- A robot's wheel, 165 mm across with a motor inside, turns on this fixed axle. The motor's leads must leave through it.
- All positions run outward along the axis from the tyre's middle.
- Suspension arm: bore 17, from -58 to -33, keyway on top; nut M16 x 1.5, 14.8 high, on its inner side.
- Bearings 17 x 35 x 10 at -27.5 to -17.5 (located, clamped through a spacer from the arm) and 21 to 31 (floating on a wave washer of 22, 1 mm high when pressed).
- Stator carrier: bore 20, from 0 to 16, keyway on top. Brake foot: bore 22.1, from 16 to 18.5.
- Keys 5 x 5 x 14.
- Leads: three of 2 mm, one of 2.5, one of 3, arriving from above and below between -13 and -1. An elbow with a 10.9 spigot, 5.7 long, guides them out at the inner end.
- Loads: 370 N upward and 220 N sideways at the floor; torque 16 N m.
- 600 a year.

Everything in the wheel sits on this piece in a row, so it is a stepped shaft, turned from C45 on a centre. The seats are ground in one holding to keep both bearings in line.

It grows from 17 at the inner bearing to 20 under the stator carrier. That step is the shoulder against which spacer and nut clamp the bearing's inner ring. A 22 mm collar centres the brake and backs the wave washer. The carrier's seat is 20.04, a press fit; the bearing seats are 16.99, so that the rings slide on.

A 9 mm bore takes all five leads, and a slot 7 x 12.5 through both walls lets them in from above and below. The mouth is counterbored to 11.2 for the elbow.

The arm's keyway is the weakest place: 370 N x 38.5 mm + 220 N x 82.5 mm = 32 N m, on about 340 mm³, gives 95 MPa. The torque puts 1.9 kN on the arm's key.

CAD program (CadQuery, mm):

```python
"""Axle. Hollow, for the leads; keyed to the arm and to the stator. z runs outward from the tyre's middle, and +x is up."""

import math
import cadquery as cq

TRACK = 402
AXLE_D, AXLE_MID_D, AXLE_COLLAR, AXLE_BORE, AXLE_END = 17, 20, 22, 9, -74
BEARING_W = 10
BEARING_Z = (-27.5, 21)
BEARING_JOURNAL = AXLE_D - 0.01
WAVE_GAP = 1
AXLE_SLIP = AXLE_D - 0.04
AXLE_PRESS = AXLE_MID_D + 0.04
AXLE_THREAD = (16, 1.5)
CARRIER_Z, CARRIER_L = 0, 16
KEY_W = 5
KEY_L = 14
KEY_SUNK = 3
LEAD_SLOT_Z, LEAD_SLOT_L, LEAD_SLOT_W, BORE_END = -7.25, 12.5, 7, -2
MOUTH_D, MOUTH_L, MOUTH_CHAMFER = 11.2, 6, 0.5  # the axle's counterbore, which takes the elbow
ARM_X = 155.5
ARM_T = 25
ARM_Z = ARM_X - TRACK / 2
KEY_Z = (ARM_Z, CARRIER_Z + CARRIER_L / 2)
AXLE_RELIEF = (ARM_Z - ARM_T / 2 + 0.5, ARM_Z - ARM_T / 2 + 3.5)


def tan(degrees):
    return math.tan(math.radians(degrees))


def turned(profile):
    """A round piece about z from its (radius, z) corners."""
    return cq.Workplane("XZ").polyline(profile).close().revolve(360, (0, 0, 0), (0, 1, 0))


def axle_blank():
    (inner, outer), (start, face), bore = BEARING_Z, AXLE_RELIEF, AXLE_BORE / 2
    screw, slip, journal, press = (d / 2 for d in (AXLE_THREAD[0], AXLE_SLIP, BEARING_JOURNAL, AXLE_PRESS))
    step, collar, neck, tip = inner + BEARING_W, CARRIER_Z + CARRIER_L, outer - WAVE_GAP, outer + BEARING_W
    mouth, floor = MOUTH_D / 2, AXLE_END + MOUTH_L
    return turned([
        (bore, floor + MOUTH_CHAMFER), (bore + MOUTH_CHAMFER, floor), (mouth, floor), (mouth, AXLE_END + MOUTH_CHAMFER), (mouth + MOUTH_CHAMFER, AXLE_END),
        (screw - 1, AXLE_END), (screw, AXLE_END + 1), (screw, start), (screw - 1, start), (screw - 1, face), (screw, face), (slip, face + 0.5),
        (slip, inner - 2), (journal, inner - 1), (journal, step), (press - 0.5, step), (press, step + 0.5), (press, collar), (AXLE_COLLAR / 2, collar),
        (AXLE_COLLAR / 2, neck), (journal, neck), (journal, tip - 0.5), (journal - 0.5, tip), (0, tip), (0, BORE_END + bore / tan(59)), (bore, BORE_END),
    ])


part = axle_blank()
for d, z in zip((AXLE_D, AXLE_MID_D), KEY_Z):
    part = part.cut(
        cq.Workplane("YZ")
        .workplane(offset=d / 2 - KEY_SUNK)
        .center(0, z)
        .slot2D(KEY_L, KEY_W, 90)
        .extrude(KEY_W)
    )
part = part.cut(
    cq.Workplane("YZ")
    .center(0, LEAD_SLOT_Z)
    .slot2D(LEAD_SLOT_L, LEAD_SLOT_W, 90)
    .extrude(AXLE_MID_D, both=True)
)

result = part
```
